- Connects one end of an AA cell in a toy's handset to a soldered wire or fuse lead. Current is 0.33 A running, about 1 A in a stall.
- Datum: inner face of the battery bay's end wall, and top of the bay's roof; mm.
- Roof: 1.4 thick, with a slot 1.2 x 9.4 along the end wall and a 1.6 stud 10.8 from the wall.
- Cell: axis 8.75 below the roof's top; the next cell lies 14.6 to the side.
- One of the two terminals carries a soldered coil spring, 4.8 across and 7.5 long when free, which presses with 5 N. It drops in through a roof window, 5.2 wide, that ends 8.2 from the wall.
- The bay's door closes 16.25 below the roof's top.
- Two per handset: 200,000 a year.

Steel strip 0.3 mm thick is enough, since the end wall backs the plate against the spring's 5 N. It is blanked and folded once into an L, which suits a stamping tool at this number. Nickel plating keeps the contact clean and takes solder.

The plate is 9 mm wide, so it drops through the slot with 0.2 mm on each side and stays 5.6 mm from its neighbour. It hangs 13 mm down: past the cell's axis at 8.75 mm, with room for spring or cell button, and 3 mm clear of the door.

The foot lies on the roof, where a lead can be soldered from above. It is 15 mm long because it has to bridge the spring's window and reach the stud beyond it. A 1.7 mm hole takes the stud. The same piece serves both places, with or without a spring.

CAD program (build123d, mm):

```python
"""Cell terminal."""

import math
from build123d import *

RIB_DRAFT = 0.6
STUD_D = 1.6
CONTACT_T, CONTACT_W, CONTACT_H, CONTACT_FOOT, CONTACT_STUD = 0.3, 9, 13, (5, 15), 10.8


def slope(angle):
    return math.tan(math.radians(angle))


def turned(*points):
    """A body of revolution about z through points (radius, z)."""
    return Solid.revolve(Face(Wire.make_polygon([(r, 0, z) for r, z in points])), 360, Axis.Z)


def peg(d, root, tip, draft=RIB_DRAFT, lead=0.0):
    """A round peg, or the room of a blind hole: d across at its tip, thicker toward its root."""
    way = math.copysign(1, tip - root)
    end = [(d / 2, tip - way * lead), (d / 2 - lead, tip)] if lead else [(d / 2, tip)]
    return turned((0, root), (d / 2 + abs(tip - root) * slope(draft), root), *end, (0, tip))


def rounded(corners, inset=0.0):
    """A polygon of corners (x, y, radius)."""
    with BuildSketch() as outline:
        Polygon(*[c[:2] for c in corners], align=None)
        for x, y, radius in corners:
            if radius:
                fillet(outline.vertices().sort_by_distance((x, y, 0))[0], radius)
        if inset:
            offset(amount=-inset)
    face = outline.face()
    return face if face.normal_at().Z > 0 else -face


def oblong(x0, x1, y0, y1, radius=0.0):
    return rounded([(x0, y0, radius), (x1, y0, radius), (x1, y1, radius), (x0, y1, radius)])


wide = CONTACT_W

foot_w, foot_l = CONTACT_FOOT
with BuildPart() as contact:
    with BuildSketch(Plane.XZ):
        add(rounded([(0, -CONTACT_H, 0), (CONTACT_T, -CONTACT_H, 0), (CONTACT_T, 0, CONTACT_T), (foot_l, 0, 0), (foot_l, CONTACT_T, 0), (0, CONTACT_T, 2 * CONTACT_T)]))
    extrude(amount=foot_w / 2, both=True)
    with BuildSketch(Plane.YZ):
        add(oblong(-wide / 2, wide / 2, -CONTACT_H, -1, 1))
    extrude(amount=CONTACT_T)
    with Locations((CONTACT_STUD, 0)):
        add(peg(STUD_D + 0.1, 0, CONTACT_T, 0), mode=Mode.SUBTRACT)

result = contact.part
```
